- Holds a television's cables behind one column of a stand, out of sight from the front.
- Column: 50 mm outside, polished, vertical. It must not be drilled or scratched, and the clip may be placed by the user.
- Cables: up to three, each up to 7 mm in diameter. They are pressed in one at a time from behind, without unplugging, and stay in when the stand rolls.
- Load: the cables' own weight and an occasional tug.
- Indoors, pale colour.
- Four to a stand, so 40,000 a year.

An open ring on a curved pad does the job in one moulding. The pad is 20 mm wide and hollowed to the column's 25 mm radius, so foam tape can hold it over its whole face, with no hole in the polish.

Three 7 mm cables need a circle of about 15.1 mm. The ring is 20 mm outside with a 1.2 mm wall, which leaves 17.6 mm. Its mouth faces backward and is 3 mm wide, which keeps in any cable thicker than that. A 6 mm mouth would be easier to spring, but a cable under 6 mm could slip out through it. One under 3 mm still can, so it must be tied to a thicker one.

A narrow mouth alone won't do: a 7 mm cable would meet the ring's two ends almost head-on and push them inward, not apart. So each end has a lip, 6 mm long, that leans outward by 20 degrees, which widens the way in to just over 7 mm. The 1.2 mm wall makes the ring over three times as easy to spring as one of 1.8 mm. A 7 mm cable springs the mouth open by 4 mm and strains the wall by about 1.5%, which ABS bears for the moment of pressing in.

Pad, ring and lips have the same wall, for even cooling, and 0.8 mm fillets where they join. The clip is 14 mm high with 0.6 degrees of draft along the column, so it leaves a plain two-part mould.

The model, in FreeCAD:

```python
"""Cable clip. An open ring on a pad that is stuck to the back of the column."""

import math

import FreeCAD as App
import Part
from FreeCAD import Vector

TUBE_D = 50
CLIP_H, CLIP_D, CLIP_WALL, CLIP_PAD_W, CLIP_MOUTH = 14, 20, 1.2, 20, 3
LIP_L, LIP_LEAN = 6, 20  # they guide a thick cable into the narrow mouth
CLIP_Y = TUBE_D / 2 + CLIP_D / 2 + 0.5
FILLET = 0.8
INSET = CLIP_H * math.tan(math.radians(0.6))  # of each drafted side, at the top

ORIGIN, X, Z = Vector(0, 0, 0), Vector(1, 0, 0), Vector(0, 0, 1)
RING = Vector(0, CLIP_Y, 0)


def cone(radius, centre, inset):
    """Upright round with drafted sides. A negative inset widens it."""
    return Part.makeCone(radius, radius - inset, CLIP_H, centre)


def block(x0, x1, y0, y1, inset):
    """Upright block with drafted sides. A negative inset widens it."""
    wedge = Part.makeWedge(
        x0, 0, -y1, -y1 + inset, x0 + inset,
        x1, CLIP_H, -y0, -y0 - inset, x1 - inset,
    )
    return wedge.rotated(ORIGIN, X, 90)


def prism(*points):
    """Upright prism on a polygon."""
    return Part.Face(Part.makePolygon([*points, points[0]])).extrude(Z * CLIP_H)


def both_sides(shape):
    return [shape, shape.mirror(ORIGIN, X)]


pad = cone(TUBE_D / 2 + CLIP_WALL, ORIGIN, INSET).common(
    block(-CLIP_PAD_W / 2, CLIP_PAD_W / 2, 0, TUBE_D, INSET)
)

# the seams of the ring's faces lie in the mouth
ring = cone(CLIP_D / 2, RING, INSET).rotated(RING, Z, 90)
bore = cone(CLIP_D / 2 - CLIP_WALL, RING, -INSET).rotated(RING, Z, 90)

# each lip leans about its edge of the mouth, and is rooted in the ring's wall
lips = [
    block(-CLIP_WALL / 2, CLIP_WALL / 2, -CLIP_WALL, LIP_L, INSET)
    .translated(Vector(side * CLIP_WALL / 2, 0, 0))
    .rotated(ORIGIN, Z, -side * LIP_LEAN)
    .translated(Vector(side * CLIP_MOUTH / 2, CLIP_Y + CLIP_D / 2, 0))
    for side in (-1, 1)
]

# centre of the fillet between pad and ring
to_tube = TUBE_D / 2 + CLIP_WALL + FILLET
to_ring = CLIP_D / 2 + FILLET
y = (to_tube**2 - to_ring**2 + CLIP_Y**2) / (2 * CLIP_Y)
pad_fillet = Vector(math.sqrt(to_tube**2 - y**2), y, 0)

# centre of the fillet between ring and lip
lean = math.radians(LIP_LEAN)
across = Vector(math.cos(lean), -math.sin(lean), 0)
along = Vector(math.sin(lean), math.cos(lean), 0)
lip_edge = Vector(CLIP_MOUTH / 2, CLIP_Y + CLIP_D / 2, 0)
start = lip_edge + across * (CLIP_WALL + FILLET)
offset = start - RING
b = offset.dot(along)
lip_fillet = start + along * (
    math.sqrt(b**2 - offset.dot(offset) + to_ring**2) - b
)

# each corner is bounded by the lines where its fillet meets the sides
pad_corner = prism(
    pad_fillet, RING + (pad_fillet - RING) * 0.25, pad_fillet * 0.25
)
lip_corner = prism(
    lip_fillet,
    lip_fillet - across * (FILLET + CLIP_WALL / 2),
    RING + (lip_fillet - RING) * 0.25,
)
corners = both_sides(pad_corner) + both_sides(lip_corner)
filleted = both_sides(pad_corner.cut(cone(FILLET, pad_fillet, -INSET))) + both_sides(
    lip_corner.cut(cone(FILLET, lip_fillet, -INSET))
)

body = pad.multiFuse([ring] + lips)
body = body.cut(corners).multiFuse(filleted).removeSplitter()

mouth = block(
    -CLIP_MOUTH / 2, CLIP_MOUTH / 2, CLIP_Y, CLIP_Y + CLIP_D, -INSET
)
tube = cone(TUBE_D / 2, ORIGIN, -INSET)

result = body.cut(bore).cut(mouth).cut(tube).removeSplitter()
Part.show(result)
```
